Two driven wheels of a small floor robot share one axle, which runs in a swivelling turret. Positions are in mm along the axle from its middle. The wheel hubs are plastic, with 2.47 mm bores from 11.6 to 22.8 on each side. Plain plastic bearings of 3.2 mm bore lie from 9.85 to 11.35 on each side. A bevel pinion with a 2.94 mm bore sits from −9.65 to −5.50 and must be located at its inner end, where its tooth roots have a radius of 2.1. A screw head hangs over the middle, 2.17 above the axis and 2.1 to each side. The axle turns at 190 rpm with 15 N mm, or 81 N mm in a jam, and a leaning hand can put 50 N on one wheel. 200,000 a year, on dusty and sometimes damp floors.

Bending by the leaning hand sets the diameter. The wheel's 50 N acts 5.6 mm outside the shoulder, so the 2.5 mm stub there sees 32 × 280/(π × 2.5³) = 183 MPa. Cold-worked low-carbon steel stands that. The axle is 3 mm between the shoulders, which runs in the bearings and clears the screw head by 0.67 mm.

Each hub is pressed on until it meets a shoulder, so the track needs no gauge. The pinion stops on a collar 4 mm across and 1.2 thick. Its radius of 2.0 stays inside the pinion's tooth roots, clear of the mating gear.

At this volume the axle is headed from wire: the stubs are extruded and the collar is upset, with no turning. Knurls under pinion and hubs carry the torque in plain plastic bores, and nickel plating protects against damp. The stubs' ends are chamfered to lead the hubs on.

The model, in CadQuery:

```python
"""Drive axle."""

import math
import cadquery as cq

AXLE_D = 3
STUB_D = 2.5
WHEEL_Y = 17.2
HUB_L = 11.2
AXLE_COLLAR = (4, 1.2)
BEVEL_M, BEVEL_TEETH, PINION_TEETH, BEVEL_FACE = 0.7, 24, 12, 3


def bevel_tips(teeth, mate):
    """(r, z) of the tips at the toe and at the heel."""
    cone, length = math.atan2(teeth, mate), BEVEL_M * math.hypot(teeth, mate) / 2
    heel = BEVEL_M * (teeth / 2 + math.cos(cone)), BEVEL_M * (mate / 2 - math.sin(cone))
    return tuple(v * (1 - BEVEL_FACE / length) for v in heel), heel


def drive_axle_profile():
    """A stub and a shoulder for each wheel, and a collar that the pinion is pressed against; the knurls under hubs and pinion are not drawn."""
    shoulder, end, stub = WHEEL_Y - HUB_L / 2, WHEEL_Y + HUB_L / 2, STUB_D / 2
    half = [(AXLE_D / 2, shoulder - 0.15), (AXLE_D / 2 - 0.1, shoulder), (stub, shoulder), (stub, end - 0.4), (stub - 0.3, end), (0, end)]
    seat, (collar_d, collar_t) = -bevel_tips(PINION_TEETH, BEVEL_TEETH)[0][1], AXLE_COLLAR
    collar = [(AXLE_D / 2, seat), (collar_d / 2, seat), (collar_d / 2, seat + collar_t), (AXLE_D / 2, seat + collar_t)]
    return [*[(r, -z) for r, z in half[::-1]], *collar, *half]


def make_drive_axle():
    return (
        cq.Workplane("XZ")
        .polyline(drive_axle_profile())
        .close()
        .revolve(360, (0, 0), (0, 1))
    )


result = make_drive_axle()
```
